Please design the front door panel of a printer's electrical cabinet.

Heights are from the floor, widths from the cabinet's centreline, depths from the door's outer face. The cabinet is 370 wide, and its front frame lies at depth 17. The deck's lip hangs down to 761; the base plate's top is at 136.

The door turns on two upright 4 mm pins, 177.5 to the right, at depth 7, which stand up 7 mm from lugs at heights 170 and 730. It opens 105° and must not lift off by itself. Matching lugs will be welded inside its right-hand edge, and an upright rib 13 deep on its back, from the bottom flange to the top one, against twist.

A 3 mm cord, good for 1.8 kN, checks the door at 105°. It runs from an eye on the cabinet, 168 to the left, to one that will be welded to the door's back, 100 to the left. With the door shut, both are at height 748 and depth 9.

The latch is 124 to the left: a 20 mm boss at height 428, with M4 screws at 455 and 488.

Someone may lean on the open door's edge with 100 N. 200 a year.

The door is a shallow tray of 1.2 mm DC01, laser-cut, flanged on all four sides and powder-coated. The flanges stiffen its edges and give the hinge lugs a corner to be welded into.

It is 367 mm wide, 1.5 mm inside the cabinet on each side, and runs from 155 to 759 mm. The 2 mm gap under the deck's lip is less than the pins' 7 mm, so the door can't lift off while the deck is on.

The flanges are 14.5 mm deep, and the swing limits them. The right-hand flange's rear edge is 6 mm outside the pin and 7.5 mm behind it, so it turns on a 9.6 mm radius. The frame is 10 mm away. This depth also holds the 13 mm rib.

The flanges stop 2.4 mm short of each corner, so that the bends don't collide. The latch gets a 20.4 mm hole and two of 4.5 mm.

A lean of 100 N on the open edge, 361 mm from the pins, turns the door with 36 N m. The cord passes the pins at 187 mm, so it pulls with 193 N, well under its 1.8 kN. The door bends most at the cord's eye, 83.5 mm from the edge, with 8.4 N m. Even if only the top flange and 100 mm of the sheet below it carry that, the stress is 110 MPa, under the 140 MPa at which the softest DC01 yields. The rib takes the twist.

The model, in FreeCAD:

```python
"""Door."""

import math

import FreeCAD as App
import Part
from FreeCAD import Vector

UP = Vector(0, 0, 1)
DOWN = Vector(0, 0, -1)
LEFT = Vector(-1, 0, 0)
RIGHT = Vector(1, 0, 0)
BACK = Vector(0, 1, 0)
CLEAR = {3: 3.4, 4: 4.5, 5: 5.5, 6: 6.6, 8: 9}
SHEET = 1.2
DOOR_W, DOOR_ZS, DOOR_T = 367, (155, 759), 14.5
LATCH_X = -124
LATCH_AXIS_Z = 428
LATCH_BOSS = 20
LATCH_SCREW_ZS = (455, 488)


def box(xs, ys, zs):
    size = [max(span) - min(span) for span in (xs, ys, zs)]
    return Part.makeBox(*size, Vector(min(xs), min(ys), min(zs)))


def fold(start, end, out, rise, reach, t):
    """A square bend of inner radius t, and its leg. start to end is the outer corner, out points off the web, rise along the leg."""

    def at(u, v):
        return start + out * u + rise * v

    def bend(r):
        """The point halfway round the bend at radius r."""
        return at(-2 * t + r * math.sqrt(0.5), 2 * t - r * math.sqrt(0.5))

    leg = Part.Wire([
        Part.Arc(at(-2 * t, 0), bend(2 * t), at(0, 2 * t)).toShape(),
        Part.makeLine(at(0, 2 * t), at(0, reach)),
        Part.makeLine(at(0, reach), at(-t, reach)),
        Part.makeLine(at(-t, reach), at(-t, 2 * t)),
        Part.Arc(at(-t, 2 * t), bend(t), at(-2 * t, t)).toShape(),
        Part.makeLine(at(-2 * t, t), at(-2 * t, 0)),
    ])
    return Part.Face(leg).extrude(end - start)


def tray(xs, zs, y, depth, t):
    """A panel that faces the operator at y, with four flanges folded back."""
    web_xs, web_zs = (xs[0] + 2 * t, xs[1] - 2 * t), (zs[0] + 2 * t, zs[1] - 2 * t)
    web = box(web_xs, (y, y + t), web_zs)
    flanges = []
    for x, out in zip(xs, (LEFT, RIGHT)):
        flanges.append(fold(*[Vector(x, y, z) for z in web_zs], out, BACK, depth, t))
    for z, out in zip(zs, (DOWN, UP)):
        flanges.append(fold(*[Vector(x, y, z) for x in web_xs], out, BACK, depth, t))
    return web.multiFuse(flanges).removeSplitter()


def make_door():
    door = tray((-DOOR_W / 2, DOOR_W / 2), DOOR_ZS, 0, DOOR_T, SHEET)
    holes = [Part.makeCylinder((LATCH_BOSS + 0.4) / 2, SHEET, Vector(LATCH_X, 0, LATCH_AXIS_Z), BACK)]
    for z in LATCH_SCREW_ZS:
        holes.append(Part.makeCylinder(CLEAR[4] / 2, SHEET, Vector(LATCH_X, 0, z), BACK))
    return door.cut(holes)


result = make_door()
Part.show(result)
```
